- Running surface of a steerable drive wheel for indoor vehicles.
- Carries 8 kN at up to 1.15 m/s. It also turns on the spot under full load, and transmits up to 2.2 kN along the floor when braking.
- Outside diameter of the wheel: 250 mm.
- Core: iron rim, 216 mm diameter and 84 mm wide, edges chamfered 0.5 mm. It has three grooves, 6 mm wide and 1.5 mm deep, at the middle and 24 mm either side.
- Must stay on the core for its whole life and run true to the core's bearing seats. The core's hub, 208 mm across, stands 8 mm out on one side and is turned together with those seats.
- Floors: smooth concrete, joints, dust, sometimes wet; 0 to 40 °C.
- Quantity: 600 a year.

Polyurethane rubber of 92 Shore A is hard enough for the load and resists the scrubbing of turning on the spot better than ordinary soft rubber. It is cured directly on the blasted and primed core. A thermoplastic injected 17 mm thick would sink as it cools.

The bond carries the load, and the rubber also fills the three rim grooves, which hold it sideways. It fills the rim's edge chamfers too, so no iron edge stands bare.

The running face is flat for about 72 mm, which gives a line load of 8,000 / 72 = 111 N/mm. Bevels of 5 × 4 mm with 3 mm rounds end it, so the edges do not tear when the wheel pivots or meets a floor joint.

Each side leans in by 0.5 mm toward the running face. The whole running face is formed in one mould half, which centres the core by its turned hub. No parting line crosses the face, and it runs true to the bearings.

The part in build123d (millimetres):

```python
"""Tread."""

import math
from build123d import *

LEAD_IN = 0.5
EDGE_BREAK = 0.5  # chamfer on the edges of the core's rim, which the tread fills
WHEEL_R, WHEEL_HALF = 125, 42
TREAD_EDGE = (5, 4)  # bevel: radial, axial
RIM_R = 108
RIM_GROOVES, RIM_GROOVE = (-24, 0, 24), (6, 1.5)  # width and depth; they key the tread


def chamfered(points):
    """An outline of (x, y) corners; (x, y, c) is a corner broken by c."""
    out = []
    for k, point in enumerate(points):
        if len(point) == 2:
            out.append(point)
            continue
        for other in (points[k - 1], points[(k + 1) % len(points)]):
            share = point[2] / math.dist(point[:2], other[:2])
            out.append((point[0] + (other[0] - point[0]) * share, point[1] + (other[1] - point[1]) * share))
    return out


def section(points):
    """Half section (radius, height) of a round piece."""
    with BuildSketch(Plane.XZ) as half:
        Polygon(*chamfered(points), align=None)
    return half.sketch


def ring(inner, outer, low, high, edge=0):
    corners = [(inner, low), (outer, low), (outer, high), (inner, high)]
    return [(r, z, edge) if edge and r else (r, z) for r, z in corners]


RIM_KEYS = [ring(RIM_R - RIM_GROOVE[1], RIM_R + 1, z - RIM_GROOVE[0] / 2, z + RIM_GROOVE[0] / 2) for z in RIM_GROOVES]

edge_r, edge_z = WHEEL_R - TREAD_EDGE[0], WHEEL_HALF - LEAD_IN - TREAD_EDGE[1]
side = [(RIM_R, WHEEL_HALF - EDGE_BREAK), (RIM_R - EDGE_BREAK, WHEEL_HALF), (RIM_R, WHEEL_HALF), (edge_r, WHEEL_HALF - LEAD_IN), (WHEEL_R, edge_z)]
with BuildPart() as tread:
    with BuildSketch(Plane.XZ) as half:
        Polygon(*[(r, -z) for r, z in side], *side[::-1], align=None)
        fillet(half.vertices().filter_by(lambda v: v.X > RIM_R + 1), 3)
    revolve(axis=Axis.Z)
    for groove in RIM_KEYS:
        revolve(section(groove), Axis.Z)

result = tread.part
```
